- Turns a pushrod's stroke into the closing of a prosthetic finger, yet lets the finger fold when struck.
- Datum: knuckle axle, 4 mm. y runs toward the palm, z toward the fingertip, in mm.
- The pushrod's pin moves along y = -5.5, from z = -13 to -4.5, and must give 90°. A link 1.5 thick and 10 between holes joins it to this part by a 2 mm pin. Push: up to 290 N.
- The finger has a flat at z = 5.2, behind the axle, to be pushed on. It folds 35° away, until this part meets its inner wall at y = -4.95, between z = 5.2 and 9.2. That recess is 7.8 wide.
- A spring, 3.6 across and pulling 6.7 N, hooks on the finger at (-2.4, 22.5). It must hold both together with 30 N mm.
- Room in the knuckle: 7.4 wide, 8.3 behind the axle, with 1.5 radii in its corners.
- 600 a year, greased.

Small sections have to pass on 290 N, so the rocker is milled from 7075-T6 plate and black anodised against wear.

A crank pin 6 mm from the axle, at (-5.2, -3), turns the 8.5 mm stroke into 90°. The rim's radius is 8 mm. That leaves 1 mm of metal outside the pin and 0.3 mm to the knuckle's inner wall. The rim's edges are bevelled by 0.7 mm to pass the rounded corners. At 7.2 mm wide it would have 0.1 mm a side to the flat walls, but the bevels' outer edges would meet the 1.5 mm corner radii after only 0.014 mm, and the rocker could bind. So it is 7.0 mm wide, which gives 0.2 mm of play a side at the flat walls and 0.11 mm at the corners.

A 1.6 mm slot takes the link, with 2.7 mm cheeks for the pressed pin. They bear 290 / (2 x 2 x 2.7) = 27 MPa.

The flat shoulder at z = 5.2 only pushes, so a struck finger can leave it. The horns reach to z = 8.6 and meet the finger's wall after 35°. Between them a 4 mm pocket holds the spring. Its pin at (-4.8, 2.8) gives a 5.1 mm lever: 6.7 x 5.1 = 34 N mm.

The model, in build123d:

```python
"""Rocker. Its shoulder pushes the finger shut; its horns stop a finger that folds, and pull it open if the spring does not."""

from math import asin, atan2, cos, degrees, dist, radians, sin
from build123d import *

CRANK = 6
CRANK_ANGLE = 30
KNUCKLE_AXLE_D = 4
PIN_D = 2
RUNNING_PLAY = 0.04
NOTCH_R = 2.2
FORK_END = 5.2
ROCKER_W, ROCKER_R, HUB_R, RIM_CHAMFER, RIM_END = 7, 8, 3, 0.7, 260
SHOULDER_Y, SHOULDER_ROOT, HORN, HORN_R = -6.9, 3.2, (0.5, 7.6), 1
FORK_SLOT = 1.6
FORK_RELIEF = (-3.4, -0.8)
SPRING_PIN = (-4.8, 2.8)
SPRING_SLOT = 4
SPRING_FLOOR = 0.9
BASE = (Align.CENTER, Align.CENTER, Align.MIN)


def polar(radius, angle, centre=(0, 0)):
    return centre[0] + radius * cos(radians(angle)), centre[1] + radius * sin(radians(angle))


def heading(a, b):
    return degrees(atan2(b[1] - a[1], b[0] - a[0]))


def outline(corners):
    """The face inside a line drawn tight round corners and circles."""
    rings = [(c[:2], c[2] if len(c) > 2 else 0) for c in corners]
    runs, edges = [], []
    for (a, ra), (b, rb) in zip(rings, rings[1:] + rings[:1]):
        out = heading(a, b) - 90 + degrees(asin(max(-1, min(1, round((ra - rb) / dist(a, b), 10)))))
        runs.append((polar(ra, out, a), polar(rb, out, b), out))
    for (centre, r), (_, start, was), (end, after, now) in zip(rings, runs[-1:] + runs, runs):
        if dist(start, end) > 1e-4:
            swing = (now - was) % 360 if r > 0 else -((was - now) % 360)
            edges.append(Edge.make_three_point_arc(start, polar(r, was + swing / 2, centre), end))
        if dist(end, after) > 1e-4:
            edges.append(Edge.make_line(end, after))
    face = Face(Wire(edges))
    for u, v, _, radius in (c for c in corners if len(c) > 3):
        face = face.fillet_2d(radius, [face.vertices().sort_by_distance((u, v, 0))[0]])
    return face


def across(corners, width):
    """A side-view outline, drawn out evenly to both sides."""
    return Solid.extrude(Plane.YZ.offset(-width / 2) * outline(corners), (width, 0, 0))


CRANK_PIN = polar(CRANK, 180 + CRANK_ANGLE)
ROCKER = [(*polar(CRANK, RIM_END), ROCKER_R - CRANK), (0, 0, HUB_R), (*HORN, HORN_R), (-1.6, FORK_END, 0, NOTCH_R), (SHOULDER_Y, FORK_END),
          (-ROCKER_R, SHOULDER_ROOT), (0, 0, ROCKER_R)]
ROCKER_FORK = [(-9, -9), (HUB_R, -9), (HUB_R, 0), (-9, 0)]
ROCKER_CORE = [(-10, -0.6), (0, 0, HUB_R + 0.1), (HUB_R + 0.1, 12), (-10, 12)]
ALONG_X = Plane.YZ.location

with BuildPart() as rocker:
    add(across(ROCKER, ROCKER_W))
    with BuildSketch(mode=Mode.PRIVATE) as bevels:  # the rim's edges are bevelled for the knuckle's rounded inner corners
        with Locations((ROCKER_W / 2, -ROCKER_R), (-ROCKER_W / 2, -ROCKER_R)):
            RegularPolygon(RIM_CHAMFER, 4)
    revolve(bevels.faces(), Axis.X, 110, mode=Mode.SUBTRACT)
    extrude(bevels.sketch, FORK_END, mode=Mode.SUBTRACT)
    with Locations(ALONG_X):
        Hole((KNUCKLE_AXLE_D + RUNNING_PLAY) / 2)
        with Locations(CRANK_PIN, SPRING_PIN):
            Hole(PIN_D / 2)
    add(across(ROCKER_FORK, FORK_SLOT) - across(ROCKER_CORE, ROCKER_W), mode=Mode.SUBTRACT)
    with BuildSketch(Plane.XY.offset(FORK_RELIEF[1])):  # room for the clevis link's eye
        SlotCenterPoint((0, -ROCKER_R), (0, FORK_RELIEF[0]), FORK_SLOT)
    extrude(amount=-ROCKER_R, mode=Mode.SUBTRACT)
    with Locations((0, SPRING_PIN[0], SPRING_FLOOR)):  # room for the spring's eye, and for its swing
        Cylinder(SPRING_SLOT / 2, ROCKER_R, align=BASE, mode=Mode.SUBTRACT)
    with Locations((0, *SPRING_PIN)):
        Box(SPRING_SLOT, ROCKER_R, ROCKER_R, align=(Align.CENTER, Align.MIN, Align.MIN), mode=Mode.SUBTRACT)

result = rocker.part
```
